This part locates a folded arm on its root during launch and lets go cleanly afterwards. Measure from the face of the 1 mm shim it stands on.

Below the shim, the housing has a 16 mm bore, 5 mm deep, and four M5 threads at 7 mm either side and 19 mm above and below the centre. A channel in the housing's face, 20 mm wide and 3.5 mm deep, starts 10.5 mm to one side of the centre and runs outward; the pin puller's body dips into it. Above, the beam's socket fits a cone of 20° per side, 24 mm across at a height of 15 mm and ending at 24 mm.

A 10 mm tie rod enters the cone from its tip. Its eye must stop with its centre 6.5 mm above the shim, 7 mm from the rod's end. A pin puller crosses there: M10 x 1 thread, 6 mm nose, shoulder 12.5 mm from the centre, 18 mm body. Its 6 mm pin reaches 9.5 mm past the centre and needs support on both sides of the rod.

The rod pulls 2 kN. Launch and temperature together push 5 kN across, along the arm. No grease. 20 a year.

Everything that locates is round, so the part is turned from 7075-T6, with a dry film. A 20° flank is steeper than the friction angle of 11° at a coefficient of 0.2, so the socket can't jam.

The 13 mm bore leaves 1.5 mm round the rod. Its floor lies 0.6 mm below the shim's face, so a rod pushed home has its eye at the pin's height, with 0.1 mm to spare. A 16 mm pilot, 5 mm long, centres the part and closes the bore.

Two flats, 25 mm apart, give the puller's shoulder its seat and leave room for its body. They also trim the 52 mm flange, which is 7 mm thick and keeps its length where the screws are. The pin's tip runs in a 6.1 mm hole opposite the thread, so the rod's pull closes within this part.

Just above the flange, 5 kN on a 12.5 mm lever bends the 30 mm body with about 25 MPa.

The model, in CadQuery:

```python
"""Root cone. Drawn from its shim."""

import math
import cadquery as cq

ROOT = cq.Vector(0, -35, 499)
CLEAR = {2: 2.4, 3: 3.4, 4: 4.5, 5: 5.5, 6: 6.6}
LEAD = 0.3  # lead-in of reamed holes
ROOT_BACK = 26
CONE_D = 24
CONE_ANGLE = 20
CONE_Y = (7, 16)
CONE_BORE = 13
CONE_BODY = 30
PULLER_Y = -1.5
PULLER_SEAT = 12.5
PULLER_PIN = 6
ROD_EYE = 7
CONE_DEPTH = CONE_Y[1] - PULLER_Y + ROD_EYE + 0.1
LOCK_FLANGE = 52
LOCK_FLANGE_T = 7
LOCK_SHIM = 1
LOCK_PILOT = (16, 5)
LOCK_SCREWS = [(s * 7, t * 19) for s in (-1, 1) for t in (-1, 1)]


def cone_radius(y):
    return CONE_D / 2 - (y - CONE_Y[0]) * math.tan(math.radians(CONE_ANGLE))


def cone_head(base):
    """Profile of a hold-down's cone that is drawn from y = base: shoulder, flank, and the bore of the tie rod's eye."""
    (foot, tip), body, bore, floor = (y - base for y in CONE_Y), CONE_BODY / 2, CONE_BORE / 2, CONE_Y[1] - CONE_DEPTH - base
    return [
        (body, foot - 0.5),
        (body - 0.5, foot),
        (CONE_D / 2, foot),
        (cone_radius(CONE_Y[1]), tip),
        (bore + 0.5, tip),
        (bore, tip - 0.5),
        (bore, floor),
        (0, floor),
    ]


def puller_holes(base, far_side):
    """The puller's thread, and the hole that takes its pin's tip."""
    z = PULLER_Y - base
    thread = cq.Workplane("YZ", origin=(PULLER_SEAT, 0, z)).circle(10 / 2).extrude(-(PULLER_SEAT - 2))
    r = (PULLER_PIN + 0.1) / 2
    pin = (
        cq.Workplane("XY", origin=(-far_side, 0, z))
        .polyline([(0, 0), (0, r + LEAD), (LEAD, r), (far_side, r), (far_side, 0)])
        .close()
        .revolve(360, (0, 0), (1, 0))
    )
    return thread, pin


LOCK_BASE = ROOT.y + ROOT_BACK + LOCK_SHIM

rim, (pilot, deep), t = LOCK_FLANGE / 2, LOCK_PILOT, LOCK_FLANGE_T
r = pilot / 2 - 0.02
profile = [
    (0, -deep),
    (r - 0.5, -deep),
    (r, 0.5 - deep),
    (r, 0),
    (rim, 0),
    (rim, t),
    (CONE_BODY / 2, t),
    *cone_head(LOCK_BASE),
]
thread, pin = puller_holes(LOCK_BASE, PULLER_SEAT)

cone = (
    cq.Workplane("XZ")
    .polyline(profile)
    .close()
    .revolve(360, (0, 0), (0, 1))
    .intersect(cq.Workplane("XY").box(2 * PULLER_SEAT, 2 * LOCK_FLANGE, 2 * LOCK_FLANGE))
    .cut(cq.Workplane("XY").pushPoints(LOCK_SCREWS).circle(CLEAR[5] / 2).extrude(t))
    .cut(thread)
    .cut(pin)
)

result = cone
```
